Thin stainless guide tubes, 2.5 mm outside and 1.5 mm inside, lead a source wire through a medical machine. Each tube end needs a collar so that it can be held in a reamed 5.03 mm socket by an M3 set screw, which bears 3 to 4 mm from the tube's end. The shallowest socket takes 7 mm of it. The joint must carry the wire's 9 N thrust into a load cell, and the bore must stay round for a 0.9 mm capsule. Dry and indoors; 600 a year, joined permanently to the tubes in a vacuum furnace.

A set screw straight on the tube would press on a wall of 0.5 mm and could dent the bore. The collar puts another 1.2 mm of steel under the screw.

It is a plain turned ring, 4.98 mm outside, which slides into the 5.03 mm socket with 0.05 mm to spare. The bore of 2.55 mm leaves 0.025 mm all round the tube, a gap that braze fills by itself.

At 10 mm long it fills the 7 mm of the shallowest socket and stands 3 mm out of it. Both outer edges have 0.3 mm chamfers to find the socket. Stainless 304 matches the tube, so the two grow alike in the furnace.

The model, in CadQuery:

```python
"""Ferrule."""

import cadquery as cq

SOCKET_D = 2.55
FERRULE = (4.98, 10)

radius, length = FERRULE[0] / 2, FERRULE[1]
result = (
    cq.Workplane("XY")
    .circle(radius)
    .extrude(length)
    .faces("<Z or >Z")
    .edges()
    .chamfer(0.3)
    .cut(cq.Workplane("XY").circle(SOCKET_D / 2).extrude(length))
)
```
